Twelve folding propeller blades per aircraft, 200 aircraft: 2,400 of these a year.

Each blade is moulded in glass-filled nylon. Its root is a flat eye, 9 mm thick and 14 mm in radius, and it pivots on a fixed steel sleeve of 8.0 mm diameter. Nylon washers, 16 mm across, lie against both faces of the eye. At full speed the blade pulls outward on the pivot with 1.8 kN. For transport it is swung 90° either way by hand.

I want a lining for the eye that spreads the pull into the nylon and gives the pivot a hard bore. It goes into the mould before the blade is shot, and it must never creep out along the pivot's axis. The pivot sees water and crop chemicals.

The lining has to be harder than nylon, unharmed by mould heat and safe in the wet, so it is stainless steel. I take grade 303 because it cuts freely, and a lathe makes the whole shape from bar.

The bore is 8.1 mm, which gives 0.1 mm of play on the sleeve. The outside is 11 mm and the length 9 mm, flush with both faces of the eye. The pull then presses on the nylon with 1,800 / (11 × 9) = 18 MPa on average, against 25 MPa if the 8 mm sleeve bore on it directly.

A groove 3 mm wide and 0.5 mm deep runs round the middle. Nylon flows into it and locks the bush against sliding out. Under the groove 0.95 mm of steel remains. The groove is central, so the bush can go into the mould either way up.

The part in build123d (millimetres):

```python
"""Blade bush."""

from build123d import *

BLADE_ROOT_T = 9
EYE_D, EYE_BORE, EYE_GROOVE = 11, 8.1, (10, 3)  # the steel bush that is moulded into the root: 1.8 kN at full speed is 35 MPa at its edge
UP = (0, 0, 1)


def outline(corners, plane=Plane.XY):
    """A sketch of straight lines; a third number rounds that corner."""
    if sum(a[0] * b[1] - a[1] * b[0] for a, b in zip(corners, corners[1:] + corners[:1])) < 0:
        corners = corners[::-1]
    with BuildSketch(plane) as sketch:
        with BuildLine():
            Polyline(*[c[:2] for c in corners], close=True)
        make_face()
        for x, y, *radius in corners:
            if radius:
                fillet(sketch.vertices().sort_by_distance((x, y, 0))[0], radius[0])
    return sketch.sketch


def both_sides(corners):
    """Corners above the x axis, with their mirror image."""
    return corners + [(c[0], -c[1], *c[2:]) for c in corners[::-1] if c[1]]


def turned(profile, at=(0, 0, 0), way=UP, mode=Mode.ADD):
    """Revolves (radius, height) corners about the line through at."""
    across = Plane(at, z_dir=way).x_dir
    revolve(outline(profile, Plane(at, x_dir=across, z_dir=across.cross(Vector(way)))), Axis(at, way), mode=mode)


def make_round(*profile):
    with BuildPart() as part:
        turned(list(profile))
    return part.part


bore, r, groove, half, rib = EYE_BORE / 2, EYE_D / 2, EYE_GROOVE[0] / 2, BLADE_ROOT_T / 2, EYE_GROOVE[1] / 2

result = make_round(*both_sides([(bore, half), (r, half), (r, rib), (groove, rib)]))
```
